Six legs carry a 2.3 t loaded cutting table, and we need 240 a year. Each stands on a welded foot plate, the datum, and carries a side beam 127 mm wide whose underside is 484 mm higher and whose outer face is flush with the leg's. Tie tubes are welded to its sides.

If only four of them share the load, each takes 5.6 kN. The gantry's drives push lengthwise with up to 4.1 kN in all, and the leg's top should then move less than 0.05 mm. Covers need M5 threads. On the outer face they are 143 mm up and 45 mm off centre toward the machine's end, and 407 mm up on the centre line. On the inner face they are 54 and 294 mm up, 25 mm off centre toward the machine's end. Any leg should fit any corner.

Strength hardly matters: 5.6 kN on 2,570 mm² of steel is about 2 MPa. Sway decides the section. A sixth of the drive force, 683 N, at the top of a 484 mm cantilever gives 683 x 484³ / (3 x 210,000 x 7.8e6) = 0.016 mm with 139.7 mm square tube of 4.76 mm wall. That width also keeps the 127 mm beam from overhanging when the outer faces are flush, but only the two walls that run across the beam bear it. The outer wall lies under the beam's rounded edge, and the inner wall stands 139.7 - 4.76 - 127 = 7.9 mm clear of the beam, so it gets no weld at the top. The two walls touch the beam over about 100 mm each, and 5.6 kN on 2 x 100 x 4.76 = 952 mm² is about 6 MPa, which is still little.

The tube is sawn square and welded between foot plate and beam. The M5 holes are drilled and tapped in the finished frame, since welding would shift them; the wall gives nearly six threads. The off-centre holes are repeated on the other side of the centre line. That makes three on the outer face and four on the inner, so one drilling pattern serves every corner and the spare holes stay empty.

CAD program (build123d, mm):

```python
"""Leg."""

import itertools
from collections import namedtuple
from build123d import *

X, Y, Z = Vector(1, 0, 0), Vector(0, 1, 0), Vector(0, 0, 1)
ORIGIN = (0, 0, 0)
CUT = Mode.SUBTRACT


def pm(half, about=0):
    return (about - half, about + half)


def grid(*values):
    """Every point that the given x, y and z values make."""
    return list(itertools.product(*(v if isinstance(v, tuple) else (v,) for v in values)))


Section = namedtuple("Section", "w h wall", defaults=[0])
Size = namedtuple("Size", "x y z")
THICK_PLATE = 12.7
LEG, LEG_FRONT, LEG_Z = Section(139.7, 139.7, 4.76), 250, 40
LEG_COVER = Size(82, 465, 442)
LEG_PITCH = 1440
BASE_Y = LEG_FRONT + LEG_COVER.y / 2 + LEG_PITCH
BASE_HALF = BASE_Y - LEG_FRONT
LEG_Y = BASE_HALF - LEG.h / 2
SIDE_BEAM, SIDE_BEAM_TOP = Section(127, 203.2, 6.35), 740
LEG_FOOT = LEG_Z + THICK_PLATE
LEG_L = SIDE_BEAM_TOP - SIDE_BEAM.h - LEG_FOOT
TIE_Z, TIE_SCREW_Y = 196, 208
PANEL_RAIL_Z = 460
RAIL_SCREW_Y = LEG_Y - LEG_PITCH
END_PANEL_Z = 227
END_PANEL_BACK = 25
END_SCREW_Y, END_SCREW_ZS = 20, pm(120)


def plane(origin=ORIGIN, up=Z, right=None):
    """A work plane that looks along up."""
    if right is None:
        right = Y if abs(up.X) > 0.01 else X
    return Plane(origin, x_dir=right, z_dir=up)


def at(origin=ORIGIN, up=Z, right=None):
    return plane(origin, up, right).location


def pad(sketch, along, limits, mode=Mode.ADD):
    """Extrudes a sketch between limits. It is drawn in (y, z) for X, in (x, z) for Y and in (x, y) for Z."""
    base = Plane.YZ if along == X else Plane.XZ if along == Y else Plane.XY
    extrude(Pos(along * limits[0]) * (base * sketch), limits[1] - limits[0], dir=along, mode=mode)


def bar(section, along, limits):
    """A length of flat bar, or of box tube with corners of two walls' radius."""
    w, h, wall = section
    with BuildSketch() as sketch:
        if wall:
            RectangleRounded(w, h, 2 * wall)
            RectangleRounded(w - 2 * wall, h - 2 * wall, wall, mode=CUT)
        else:
            Rectangle(w, h)
    pad(sketch.sketch, along, limits)


def boss(points, way, d, length, mode=Mode.ADD):
    with Locations(*(at(p, way) for p in points)):
        Cylinder(d / 2, length, align=(Align.CENTER, Align.CENTER, Align.MIN), mode=mode)


def drill(points, way, d, depth):
    boss(points, way, d, depth, CUT)


def less(values, datum):
    return tuple(v - datum for v in values)


face = LEG.w / 2
with BuildPart() as leg:
    bar(LEG, Z, (0, LEG_L))
    drill(grid(face, pm(TIE_SCREW_Y - RAIL_SCREW_Y), TIE_Z - LEG_FOOT) + [(face, 0, PANEL_RAIL_Z - LEG_FOOT)], -X, 5, LEG.wall)
    drill(grid(-face, pm(face - END_PANEL_BACK - END_SCREW_Y), less(END_SCREW_ZS, LEG_FOOT - END_PANEL_Z)), X, 5, LEG.wall)

result = leg.part
```
